The lower shaft bearing of a hand blender's foot must sit close behind the blade, beyond the end of the tube. This part carries it there. Datum: the tube's end face; up is toward the blade, whose underside is at 18 mm.

- Tube: seat 16.4 mm H7, 10 mm deep; end face 17.5 mm across.
- Disc boss, pressed over this part: bore 13.2 mm, its end plate stopping at 15.4 mm, inside corner radius 1.2 mm.
- Shaft seal under that plate: rim 10.2 mm across and 2.9 mm high when free, to be clamped to 2.5 mm.
- Bush directly behind the seal: 9.03 mm across, 8 mm long.
- Shaft: 4.97 mm, 15,000 rpm; must pass freely.
- The bush's heat must get away to the tube.
- Everything stays put for life without loosening; 200,000 a year.

All seats must share one axis, so I turn the part from 304 bar in one chucking. Steel also leads the bush's heat to the tube, which plastic would not.

From the blade's end there is a seal seat, 10 mm across and 2.5 mm deep, then a bush seat of 9 x 8 mm, then a 7.5 mm hole for the shaft, which leaves a shoulder behind the bush. The bush ends 5.1 mm from the blade's underside.

The 16.48 mm spigot enters the tube by 9 mm, and the 13.28 mm nose takes the disc. Each is 0.08 mm over its bore, and knurling adds grip. A flange, 17.5 mm across and 1.5 mm thick, stops on the tube's end and takes the press ram. The nose ends at 15.4 mm, where the boss bears on it, so the 2.5 mm depth of the seal seat sets the seal's clamping. Its 1.3 mm edge radius clears the boss's inside corner. Each seat has a small lead-in.

CAD program (FreeCAD, mm):

```python
"""Bush carrier. z = 0 is the tube's end: the flange stops there and takes the ram. Spigot and nose are knurled; the steel leads the lower bush's heat away."""

import FreeCAD as App
import Part
from FreeCAD import Vector

HEIGHT = 205
PRESS = 0.08  # interference of the knurled fits, on the diameter; the knurl adds 0.2
CHAMFER, BREAK, LEAD_L = 0.3, 0.1, 1  # lead-ins of what is pressed together
FLANGE_T = 1.5  # the flange that stops on the tube's end
NECK_BORE, NECK_PLAY = 17.6, 0.1  # bore of the neck of the bell round the blade, and its play on the tube's turned end
DISC_T = 0.6
DISC_Z = HEIGHT - 28
BOSS_D = 14.4
BOSS_H = 16
TUBE_Z, TUBE_L = 28, 149  # height of the tube's far end in the foot, and the tube's length
TUBE_SEAT_D = 16.4
TUBE_END_D = NECK_BORE - NECK_PLAY
BUSH_D = 9
BUSH_L = 8
SEAL_D = 10
SEAL_H = 2.5
CARRIER_BORE, SPIGOT_L, NOSE_R = 7.5, 9, 1.3
BOSS_BORE = BOSS_D - 2 * DISC_T
CARRIER_Z = TUBE_Z + TUBE_L
NOSE_Z = DISC_Z + BOSS_H - DISC_T  # where the boss bears on the carrier


def turned(points):
    """Solid of revolution about z from a closed profile of (radius, z) points."""
    profile = Part.makePolygon([Vector(r, 0, z) for r, z in points + points[:1]])
    return Part.Face(profile).revolve(Vector(0, 0, 0), Vector(0, 0, 1), 360)


spigot, nose, flange = (TUBE_SEAT_D + PRESS) / 2, (BOSS_BORE + PRESS) / 2, TUBE_END_D / 2
top = NOSE_Z - CARRIER_Z
carrier = turned([(0, -SPIGOT_L), (spigot - CHAMFER, -SPIGOT_L), (spigot, LEAD_L - SPIGOT_L), (spigot, 0), (flange, 0), (flange, FLANGE_T),
                  (nose, FLANGE_T), (nose, top), (0, top)])
carrier = carrier.makeFillet(NOSE_R, [e for e in carrier.Edges if e.CenterOfMass.z > top - 0.01])
carrier = carrier.cut(Part.makeCylinder(CARRIER_BORE / 2, top + SPIGOT_L + 2, Vector(0, 0, -SPIGOT_L - 1)))
# The seats of seal and bush, each with a lead-in
for d, mouth, depth in ((SEAL_D, top, SEAL_H), (BUSH_D, top - SEAL_H, BUSH_L)):
    seat = turned([(0, mouth - depth), (d / 2, mouth - depth), (d / 2, mouth - CHAMFER), (d / 2 + BREAK, mouth), (0, mouth)])
    carrier = carrier.cut(seat)

result = carrier.removeSplitter()
Part.show(result)
```
